The last gear of a micro servo turns the user's horn and the angle sensor, and must bear 0.245 N·m; sizes in mm, z up from the collar it rests on. A 7-tooth pinion (module 0.4, 22.5°, shift +0.3, tip radius 1.9) drives it at 23:7 from 6.02 away, between z=−0.2 and 4.3; a 4.98 bore guides it from z=4.45 to 6.35, with a thrust face at z=4.45 on the end of a 6.8 collar that hangs from the roof, inside a room of radius 4.95 with its roof at z=5.3, where two stops have faces 101° either side of the neutral direction opposite the pinion, for 90° of travel each way. The horn needs a 21-tooth spline, 4.9 across, from z=6.35 to 9.45 and a 2.0 self-tapping screw, and the sensor's 1.2 shaft, 1.0 over a flat above z=1.2 that faces away from the pinion at neutral, enters to z=2.8; 300,000 a year, in dry or damp air.

Torque, angle and stops all meet here, so one moulding carries them and nothing can slip between horn and sensor. At 0.245 N·m the teeth take about 53 N, which calls for a filled nylon, PA6-GF30, and a 4.2 mm face, nearly the pinion's whole length.

The 4.9 mm journal runs straight on into the spline. A shoulder at z 4.3 leaves 0.15 mm of end play for swelling. The stop lug is 22° wide, so it meets faces at 101° after 90° of travel. It fills teeth that never reach the pinion.

The hole for the sensor's shaft is 0.02 mm under size. Its upper part has a flat with two crush ribs 0.08 mm high, which take up any play in the angle. An annular recess round the hub thins the thick middle of the wheel. The horn screw's hole is 1.6 mm, 5.5 mm deep. A step in the hub's end keeps the gate's stub off the thrust face.

CAD program (FreeCAD, mm):

```python
"""Output gear. Wheel, journal, spline, stop lug and the hub that turns the potentiometer; z = 0 is the wheel's underside."""

from math import acos, cos, pi, radians, sin, tan

import FreeCAD as App
import Part
from FreeCAD import Vector

FLOOR_R = 0.3
COVER_H = 5.4
MIDDLE_H = 10.8
TOWER_H = 11.0
DECK_Z = COVER_H + MIDDLE_H
PLAY = 0.1  # by which the spline's grooves are cut past the rim
LEAD_IN = 0.15
STAGES = [(9, 45, 0.2), (9, 39, 0.25), (9, 31, 0.3), (7, 23, 0.4)]
PRESSURE_ANGLE = 22.5  # a steep flank, for stout roots
SHIFTS = [0.4, 0.45, 0.6, 0.3]  # each pinion is shifted out and its wheel in
ADDENDA = [(0.95, 1.0), (0.9, 1.05), (0.82, 1.1), (0.96, 0.91)]  # of pinion and wheel at each stage, in modules
ROOT_CLEARANCE, ROOT_ROUND, THINNING = 0.15, 0.54, 0.025  # in modules
FIRST_FACE, SECOND_FACE, THIRD_FACE, OUTPUT_FACE = 0.7, 1.2, 2.0, 4.2
PAD_H = 0.15
WHEEL_GAP = 0.2
SHOULDER_H = 0.1
FIRST_Z = DECK_Z + PAD_H
SECOND_Z = FIRST_Z + FIRST_FACE + WHEEL_GAP
THIRD_Z = SECOND_Z + SECOND_FACE + WHEEL_GAP
OUTPUT_Z = THIRD_Z + THIRD_FACE + WHEEL_GAP
GATE_SINK = 0.4
SHAFT_TOP_Z = 30.3
SPLINE_TEETH, SPLINE_D, SPLINE_ROOT_D, SPLINE_ROOT_LAND, SPLINE_CHAMFER = 21, 4.9, 4.5, 0.1, 0.25
NOSE_D, NOSE_H = 4.1, 0.2
HORN_HOLE_D, HORN_HOLE_DEPTH = 1.6, 5.5
SHOULDER_D = 6.2
HUB_D, HUB_DEPTH, OUTPUT_RECESS_D, OUTPUT_RECESS_DEPTH = 3.6, 3.1, 5.8, 2.2
HUB_SEAT_X = 1.0  # beyond this, the hub's end is stepped back for its gate
RIB_W, RIB_H, RIB_Y = 0.15, 0.08, 0.28  # two crush ribs on the flat of the D-hole
LUG_R0, LUG_R1, LUG_ANGLE, LUG_H = 3.5, 4.75, 22, 0.9
AXLE_D = 1.2
FLAT_L = 1.6
OVER_FLAT = 1.0
HUB_PRESS = 0.02
HUB_BORE = AXLE_D - HUB_PRESS
ORIGIN, UP = Vector(0, 0, 0), Vector(0, 0, 1)


def tip_radii(stage):
    """Of the pinion and of the wheel."""
    (pinion, wheel, module), (pinion_addendum, wheel_addendum) = STAGES[stage], ADDENDA[stage]
    return module * (pinion / 2 + SHIFTS[stage] + pinion_addendum), module * (wheel / 2 - SHIFTS[stage] + wheel_addendum)


def gear_outline(stage, teeth, shift, tip, first_tooth):
    """Involute spur teeth with fully rounded roots; first_tooth is the angle of one tooth's middle."""
    alpha, module = radians(PRESSURE_ANGLE), STAGES[stage][2]
    base, root = module * teeth / 2 * cos(alpha), tip - module * (sum(ADDENDA[stage]) + ROOT_CLEARANCE)
    at_base = (pi / 2 + 2 * shift * tan(alpha) - THINNING) / teeth + tan(alpha) - alpha
    start = max(base, root + module * ROOT_ROUND)
    radii = [start + (tip - start) * f for f in (0, 0.12, 0.35, 0.65, 1)]
    flank = [(r, at_base - tan(acos(base / r)) + acos(base / r)) for r in radii]
    foot, pitch = flank[0][1], 2 * pi / teeth
    edges = []
    for k in range(teeth):
        def at(r, angle):
            angle += radians(first_tooth) + 2 * pi * k / teeth
            return Vector(r * cos(angle), r * sin(angle), 0)
        rising, falling = Part.BSplineCurve(), Part.BSplineCurve()
        rising.interpolate([at(r, -a) for r, a in flank])
        falling.interpolate([at(r, a) for r, a in reversed(flank)])
        edges.append(rising.toShape())
        edges.append(Part.Arc(at(tip, -flank[-1][1]), at(tip, 0), at(tip, flank[-1][1])).toShape())
        edges.append(falling.toShape())
        edges.append(Part.Arc(at(start, foot), at(root, pitch / 2), at(start, pitch - foot)).toShape())
    return Part.Face(Part.Wire(edges))


def wheel_outline(stage, facing):
    """A gap points at the pinion that drives it."""
    teeth = STAGES[stage][1]
    return gear_outline(stage, teeth, -SHIFTS[stage], tip_radii(stage)[1], facing + 180 / teeth)


def polygon(points):
    return Part.Face(Part.makePolygon(points + points[:1]))


def rims(part, z, d):
    """The round edges of that diameter at that height."""
    return [e for e in part.Edges if isinstance(e.Curve, Part.Circle)
            and abs(e.Curve.Center.z - z) < 1e-4 and abs(2 * e.Curve.Radius - d) < 0.02]


top, spline = SHAFT_TOP_Z - OUTPUT_Z, DECK_Z + TOWER_H - OUTPUT_Z
shoulder = OUTPUT_FACE + SHOULDER_H
gear = wheel_outline(3, 0).extrude(Vector(0, 0, OUTPUT_FACE))
gear = gear.cut(Part.makeCylinder(OUTPUT_RECESS_D / 2, OUTPUT_RECESS_DEPTH))
profile = [(0, 0), (HUB_D / 2, 0), (HUB_D / 2, OUTPUT_FACE), (SHOULDER_D / 2, OUTPUT_FACE), (SHOULDER_D / 2, shoulder),
           (SPLINE_D / 2, shoulder), (SPLINE_D / 2, top - NOSE_H - SPLINE_CHAMFER), (SPLINE_D / 2 - SPLINE_CHAMFER, top - NOSE_H),
           (NOSE_D / 2, top - NOSE_H), (NOSE_D / 2, top), (0, top)]
shaft = polygon([Vector(x, 0, z) for x, z in profile]).revolve(ORIGIN, UP, 360)
gear = gear.fuse(shaft).removeSplitter()
gear = gear.makeFillet(FLOOR_R, rims(gear, OUTPUT_RECESS_DEPTH, HUB_D) + rims(gear, OUTPUT_RECESS_DEPTH, OUTPUT_RECESS_D))

# Spline grooves, 90 degree vees
land, deep = SPLINE_ROOT_LAND / 2, SPLINE_D / 2 - SPLINE_ROOT_D / 2 + PLAY
vee = [(0, -land), (deep, -land - deep), (deep, land + deep), (0, land)]
groove = polygon([Vector(SPLINE_ROOT_D / 2 + x, y, spline) for x, y in vee]).extrude(Vector(0, 0, top - spline))
gear = gear.cut([groove.rotated(ORIGIN, UP, 360 * k / SPLINE_TEETH) for k in range(SPLINE_TEETH)])
gear = gear.cut(Part.makeCylinder(HORN_HOLE_D / 2, HORN_HOLE_DEPTH, Vector(0, 0, top - HORN_HOLE_DEPTH)))

# Stop lug, on the teeth that never come into mesh
lug = Part.makeCylinder(LUG_R1, OUTPUT_FACE + LUG_H, ORIGIN, UP, LUG_ANGLE)
lug = lug.cut(Part.makeCylinder(LUG_R0, OUTPUT_FACE + LUG_H))
gear = gear.fuse(lug.rotated(ORIGIN, UP, 180 - LUG_ANGLE / 2)).removeSplitter()

# D-hole, which clocks the lug to the potentiometer's wiper; the shaft stops short of its floor
flat_x, flat_z = HUB_BORE / 2 - (OVER_FLAT - HUB_PRESS), HUB_DEPTH - FLAT_L
hole = Part.makeCylinder(HUB_BORE / 2, HUB_DEPTH)
hole = hole.cut(Part.makeBox(HUB_BORE, 2 * HUB_BORE, 2 * FLAT_L, Vector(flat_x - HUB_BORE, -HUB_BORE, flat_z)))
gear = gear.cut(hole)
gear = gear.makeChamfer(LEAD_IN, rims(gear, 0, HUB_BORE))

# Crush ribs on the flat, with a lead-in, which grip the shaft where the hole comes out large
rib = [(flat_x, flat_z + RIB_W), (flat_x + RIB_H, flat_z + 2 * RIB_W), (flat_x + RIB_H, HUB_DEPTH), (flat_x, HUB_DEPTH)]
for side in (-1, 1):
    face = polygon([Vector(x, side * RIB_Y - RIB_W / 2, z) for x, z in rib])
    gear = gear.fuse(face.extrude(Vector(0, RIB_W, 0)))
gear = gear.removeSplitter()

# Seat of the gate, clear of the thrust face
seat_r = (HUB_D + OUTPUT_RECESS_D) / 4
seat = Part.makeCylinder(seat_r, GATE_SINK)
seat = seat.common(Part.makeBox(2 * seat_r, 4 * seat_r, GATE_SINK, Vector(HUB_SEAT_X, -2 * seat_r, 0)))
gear = gear.cut(seat)

result = gear
Part.show(result)
```
